- Joins a serological pipette to the filter in the nose of a hand-held pipette filler, airtight, and holds the pipette straight.
- Pipettes: mouth ends 4.8 to 8.0 mm across, pushed in with as much as 25 N.
- Nose cone round it, measured from the cone's tip: a 13.9 mm hole through a 2 mm end wall, then a bore that widens from 16.2 mm at 2 mm to 26.8 mm at 50.5 mm. Screwing the cone on presses this part against the filter.
- Filter: flat face 51 mm from the tip. From it a male Luer stub points down, 8 mm long, 3.96 mm across at its end, with a 6% taper.
- Suction up to about 30 kPa.
- Comes out of the cone without tools. It may be wetted by samples, and is then rinsed and steamed at 121 °C for 20 minutes.
- 20,000 a year.

One soft part must seal on every mouth end from 4.8 to 8.0 mm and survive steam at 121 °C, which points to compression-moulded silicone.

The seat tapers from 9.3 to 4.3 mm over 22 mm, so both extremes wedge in it. Ahead of it, six ribs on a 7.7 mm circle squeeze an 8 mm end by 0.15 mm a side and steady it. They do not reach a 4.8 mm end, so whether that stays straight is to be tested.

At the top the bore narrows to 3.4 mm, where the Luer stub is about 4.4 mm thick, and so grips it. The part is 51.25 mm long in a space of 51 mm, so tightening the cone squeezes it against the filter.

The body is a 14 mm tube. Five fins, 2.5 mm thick, centre it in the widening cone with less rubber than a solid plug. The lowest fin rests on the cone's end wall. The tube ends flush with the tip, where a finger can push it out.

CAD program (OpenSCAD, mm):

```openscad
// Pipette adapter. z = 0 is the inner face of the cone's end wall, 2 mm above the cone's tip; z runs up to the filter.

$fn = 96;

WALL = 2;
PLAY = 0.1;
COLLAR_H = 13;
CONE_R = 15.2;
TIP_R = 9.9;
CONE_L = 61.5;
FILTER_Z = -10.5;
// serological pipette nose
MOUTH_D = 9.3;
THROAT_D = 4.3;
TAPER_L = 22;
// ribs ahead of the seat grip a mouth end of 8 and keep it straight
ENTRY_L = 9;
SPLINES = 6;
SPLINE_D = 7.7;
SPLINE_W = 1.6;
ADAPTER_D = 14;
FINS = 5;
FIN_PITCH = 10.5;
FIN_T = 2.5;
SQUEEZE = 0.25;

// The nose cone's inside radius. Here, as in FILTER_Z, z counts from a plane 61.5 mm above the cone's tip.
function cone_bore(z) =
    TIP_R - WALL + (z + CONE_L) * (CONE_R - TIP_R) / (CONE_L - COLLAR_H);

foot = WALL - CONE_L;
length = FILTER_Z + SQUEEZE - foot;
r = ADAPTER_D / 2;
mouth = MOUTH_D / 2 + 0.5;
taper = ENTRY_L - WALL;

// A profile of [radius, z], revolved about z.
module turned(profile) {
    rotate_extrude() polygon(profile);
}

// they run out in the taper, and the pipette's end seals beyond them
module splines() {
    intersection() {
        turned([
            [mouth + 0.5, -WALL],
            [r - 1, -WALL],
            [r - 1, taper + TAPER_L],
            [SPLINE_D / 2, taper + TAPER_L],
            [SPLINE_D / 2, 0.5]
        ]);
        translate([0, 0, -WALL])
            linear_extrude(ENTRY_L + TAPER_L / 2)
                for (i = [0 : SPLINES - 1])
                    rotate(i * 360 / SPLINES)
                        translate([MOUTH_D / 2, 0])
                            square([WALL, SPLINE_W], center = true);
    }
}

// a fin reaches into the wall by 1
module fin(z) {
    turned([
        [r - 1, z],
        [cone_bore(foot + z) + PLAY / 2, z],
        [cone_bore(foot + z + FIN_T) + PLAY / 2, z + FIN_T],
        [r - 1, z + FIN_T]
    ]);
}

// serological nose below, flush with the cone's tip, where a finger pushes it out;
// a bore that grips a male Luer above
module adapter() {
    union() {
        turned([
            [mouth, -WALL],
            [r, -WALL],
            [r, length],
            [2.2, length],
            [1.7, length - 1],
            [THROAT_D / 2, taper + TAPER_L],
            [MOUTH_D / 2, taper],
            [MOUTH_D / 2 + 0.1, 0.5 - WALL]
        ]);
        splines();
        for (k = [0 : FINS - 1])
            fin(k * FIN_PITCH);
    }
}

adapter();
```
